A spraying drone's cast frame has a plain flank 90 mm high on each side, and this panel covers its middle and gives the type label a protected flat field of at least 110 × 40 mm. Measured from the panel's centre, 45 mm above the flank's lower edge, the flank has four M4 threads at ±76 mm along and ±24 mm up, and toggle latches leave 185 mm free between them; nothing may stand out more than 15 mm, where hands reach for the latches. It meets rain, pesticide, fertiliser and knocks in transport, carries no other load, and 10,000 are needed a year.

The panel only has to stay flat, shrug off chemicals and survive knocks, so it is a hollow shell in glass-filled nylon, injection moulded. It measures 176 × 72 mm, which leaves 4.5 mm to the latch at each end, and stands 10 mm proud.

The wall is 2.2 mm. The sides slope 12°, so the shell leaves its mould easily. They are still too steep to shed a strap or sleeve pulled along the flank: that needs friction below tan 12° = 0.21, and webbing on nylon has about 0.3. The 3 mm round on the face's edge only keeps the snag from being a sharp one. The flat label field is about 120 × 42 mm, sunk 2 mm below the face so that scuffs miss the label. The inside follows the same step, which keeps the wall even and avoids sink marks.

At each thread a 13 mm post reaches back to the flank. Its 9 mm well sinks the screw head and leaves a 3 mm floor, so tightening presses solid plastic against the casting and doesn't bow the face.

The rim lies on the flank without a seal, so rain and spray creep in, and behind an unbroken rim they could stand against the casting. Two notches in the lower rim, 6 mm wide and 2 mm deep from the flank, 60 mm to either side of the middle, let them run out. The screws would also let the panel go on upside down, so the label is stuck on with the notches below it and shows the fitter which way is up.

The model, in CadQuery:

```python
"""Side panel."""

import cadquery as cq


def corners(x, y):
    return [(x, y), (-x, y), (-x, -y), (x, -y)]


DRAFT = 1
PANEL_SCREW_X = 76
PANEL_L = 176
PANEL_H = 72
PANEL_DEEP = 10
PANEL_SCREWS = corners(PANEL_SCREW_X, 24)
PANEL_DRAINS = [(-60, -PANEL_H / 2), (60, -PANEL_H / 2)]  # in the lower rim; y points up the flank


def oblong(length, width, r):
    return cq.Sketch().rect(length, width).vertices().fillet(r)


def down(z):
    """A workplane at height z that faces down."""
    return cq.Workplane(cq.Plane(origin=(0, 0, z), xDir=(1, 0, 0), normal=(0, 0, -1)))


def panel_body(wall=0.0):
    high = PANEL_DEEP - wall
    field = down(high).placeSketch(oblong(124 + wall, 46 + wall, 8)).extrude(2, taper=40)
    return (
        cq.Workplane("XY")
        .placeSketch(oblong(PANEL_L - 2 * wall, PANEL_H - 2 * wall, 9 - wall))
        .extrude(high, taper=12)
        .faces(">Z")
        .edges()
        .fillet(3 - wall)
        .cut(field)  # sunk field
    )


# Drafted bosses, their cored holes and the screw holes
posts = down(PANEL_DEEP - 1).pushPoints(PANEL_SCREWS).circle(13 / 2).extrude(PANEL_DEEP - 1, taper=DRAFT)
cores = down(PANEL_DEEP).pushPoints(PANEL_SCREWS).circle(9 / 2).extrude(PANEL_DEEP - 3, taper=DRAFT)
screws = cq.Workplane("XY").pushPoints(PANEL_SCREWS).circle(4.5 / 2).extrude(3)
drains = cq.Workplane("XY").pushPoints(PANEL_DRAINS).rect(6, 8).extrude(2, taper=5)

result = (
    panel_body()
    .cut(panel_body(2.2))
    .union(posts)
    .cut(cores)
    .cut(screws)
    .cut(drains)  # notches let water out
)
```
